A solar-panel washing robot carries a 7 kg battery, 260 × 170 × 135 mm, on the floor of its welded box of 3 mm 5052 aluminium, and this part keeps the pack in place on 20° roofs and when two people carry the machine tilted. The pack stands on a 3 mm foam pad, is lifted out upward by hand, and is held down by a 25 × 1.5 mm webbing strap that runs lengthwise over its middle and needs an anchor at each short side. The floor offers 320 × 220 mm, condensate may collect there, and 300 are needed a year.

The pack must not slide, and the strap needs two anchors. With the machine on its side the pack pushes with 7 × 9.81 = 69 N, which a low wall can take.

I cut the tray from 2 mm 5052 sheet and fold up four walls. It is the box's own alloy, so it can be welded to the floor, and folding needs no tool of its own.

- The walls are 36 mm high. Above the 2 mm floor and the 3 mm pad they hold the lowest 31 mm of the pack.
- Inside it measures 266 × 173 mm: 3 mm free at each end of the pack and 1.5 mm at each side, so it drops in by hand.
- Each short wall has a 29 × 4 mm slot, 24 mm above the underside, through which the strap is looped.
- The corners stay open. That saves four welds and lets condensate run out.

CAD program (build123d, mm):

```python
"""Battery tray."""

from math import atan2, cos, degrees, radians, sin, sqrt, tan
from build123d import *

BATTERY_W = 260
BATTERY_L = 170
TRAY_T = 2
TRAY_H = 36
TRAY_GAP = 3
STRAP_W = 25
STRAP_SLOT_Z = 24
TRAY_X, TRAY_Y = BATTERY_W / 2 + TRAY_GAP + TRAY_T, BATTERY_L / 2 + TRAY_T + 1.5


def polar(length, angle, start=(0, 0)):
    return start[0] + length * cos(radians(angle)), start[1] + length * sin(radians(angle))


def outline(points, on=Plane.XY):
    """A face inside the points (x, y), or (x, y, radius) for a rounded corner."""
    if sum(a[0] * b[1] - b[0] * a[1] for a, b in zip(points, [*points[1:], points[0]])) < 0:
        points = points[::-1]
    corners = []
    for before, point, after in zip([points[-1], *points], points, [*points[1:], points[0]]):
        here = Vector(*point[:2])
        back, on_to = (Vector(*before[:2]) - here).normalized(), (Vector(*after[:2]) - here).normalized()
        if len(point) == 2:
            corners.append([here])
            continue
        half, r = radians(back.get_angle(on_to)) / 2, point[2]
        corners.append([here + back * (r / tan(half)), here + (back + on_to).normalized() * (r / sin(half) - r), here + on_to * (r / tan(half))])
    edges = []
    for corner, following in zip(corners, [*corners[1:], corners[0]]):
        if len(corner) == 3:
            edges.append(Edge.make_three_point_arc(*corner))
        if (corner[-1] - following[0]).length > 1e-6:
            edges.append(Edge.make_line(corner[-1], following[0]))
    return on * Face(Wire(edges))


def folded(path, thickness, radius, on):
    """The section of a bent sheet. The path is one of its faces; the metal lies to the left of it."""
    heads = [degrees(atan2(b[1] - a[1], b[0] - a[0])) for a, b in zip(path, path[1:])]
    near, far = [path[0]], [polar(thickness, heads[0] + 90, path[0])]
    for point, before, after in zip(path[1:], heads, heads[1:]):
        turn = (after - before + 180) % 360 - 180
        near.append((*point, radius + thickness * (turn > 0)))
        far.append((*polar(thickness / cos(radians(turn / 2)), before + turn / 2 + 90, point), radius + thickness * (turn < 0)))
    return outline([*near, path[-1], polar(thickness, heads[-1] + 90, path[-1]), *far[::-1]], on)


def slot(a, b, width, on):
    r, head = width / 2, degrees(atan2(b[1] - a[1], b[0] - a[0]))
    return outline([(*polar(r * sqrt(2), head + turn, end), r) for end, turn in ((b, -45), (b, 45), (a, 135), (a, 225))], on)


def across(x):
    return Plane.YZ.offset(x)


def facing(y):
    """The X-Z plane at y; what is drawn on it is extruded toward -y."""
    return Plane.XZ.offset(-y)


side, end = TRAY_Y - 3 * TRAY_T, TRAY_X - 3 * TRAY_T
with BuildPart() as tray:
    extrude(folded([(-TRAY_X, TRAY_H), (-TRAY_X, 0), (TRAY_X, 0), (TRAY_X, TRAY_H)], TRAY_T, TRAY_T, facing(side)), 2 * side)
    extrude(folded([(-TRAY_Y, TRAY_H), (-TRAY_Y, 0), (TRAY_Y, 0), (TRAY_Y, TRAY_H)], TRAY_T, TRAY_T, across(-end)), 2 * end)
    extrude(slot((-STRAP_W / 2, STRAP_SLOT_Z), (STRAP_W / 2, STRAP_SLOT_Z), 4, Plane.YZ), TRAY_X, both=True, mode=Mode.SUBTRACT)

result = tray.part
```
